Two adjustable stops are clamped to a drive's face, each by one M8 screw and a nut hidden behind a ring slot. Design the nut; 3,000 are needed a year.

Taken from the drive's axis:
- The slot is open from Ø62 to Ø80, its outer edge chamfered 0.3 mm on the nut's side. Behind its aluminium edges is a ring-shaped room from Ø53 to Ø94, 9 mm high. Where its inner wall meets its floor, opposite the slot, the corner is rounded 1.5 mm.
- The screw, class 10.9, stands in the middle of the slot at radius 35.5. It pulls with 24 kN and reaches 8 mm into the room.
- With the screw loosened, the nut has to follow the stop round the slot by hand. While the screw is being tightened, nobody can hold the nut.
- It is put in before the room is closed, and never seen again. Some oil and damp air get in.

Across the slot the nut is a short beam. Each edge carries 12 kN, at up to 4.8 mm from the screw's axis. Beside the thread there are 14 mm of width left, and at 8 mm thick the bending is 12,000 × 4.8 / 149 = 390 MPa. Mild steel would yield, so it is 42CrMo4, hardened and tempered to 34 HRC.

The outline is flat and simple, so it is laser cut from plate, then drilled and tapped. Its two long sides are arcs that follow the room's walls with 0.4 mm of play. They let it slide round the slot, and with 22 mm of width they stop it from turning under the screw.

The 8 mm thickness uses all the thread that the screw offers and leaves 1 mm of the room's height free. At the inner wall it is 0.5 mm, as the nut's edge meets the rounded corner first; that is still enough to slide it. Tumbling takes off the cut edges, which would score the aluminium, and zinc keeps rust away.

CAD program (OpenSCAD, mm):

```openscad
// Clamp nut. About its thread; the module's axis lies at x = -CLAMP_R.

$fn = 360;

M8_D = 8;
SLOT_IN_D = 62;
SLOT_OUT_D = 80;
NUT_ROOM_IN_D = 53;
NUT_ROOM_OUT_D = 94;
CLAMP_R = (SLOT_IN_D + SLOT_OUT_D) / 4;
// the curved walls of its room keep the nut from turning
CLAMP_NUT_W = 22;
CLAMP_NUT_T = 8;
CLAMP_NUT_PLAY = 0.4;

module nut() {
    linear_extrude(CLAMP_NUT_T)
        difference() {
            intersection() {
                translate([-CLAMP_R, 0])
                    circle(NUT_ROOM_OUT_D / 2 - CLAMP_NUT_PLAY);
                square([CLAMP_R, CLAMP_NUT_W], center = true);
            }
            translate([-CLAMP_R, 0])
                circle(NUT_ROOM_IN_D / 2 + CLAMP_NUT_PLAY);
            circle(d = M8_D);
        }
}

nut();
```
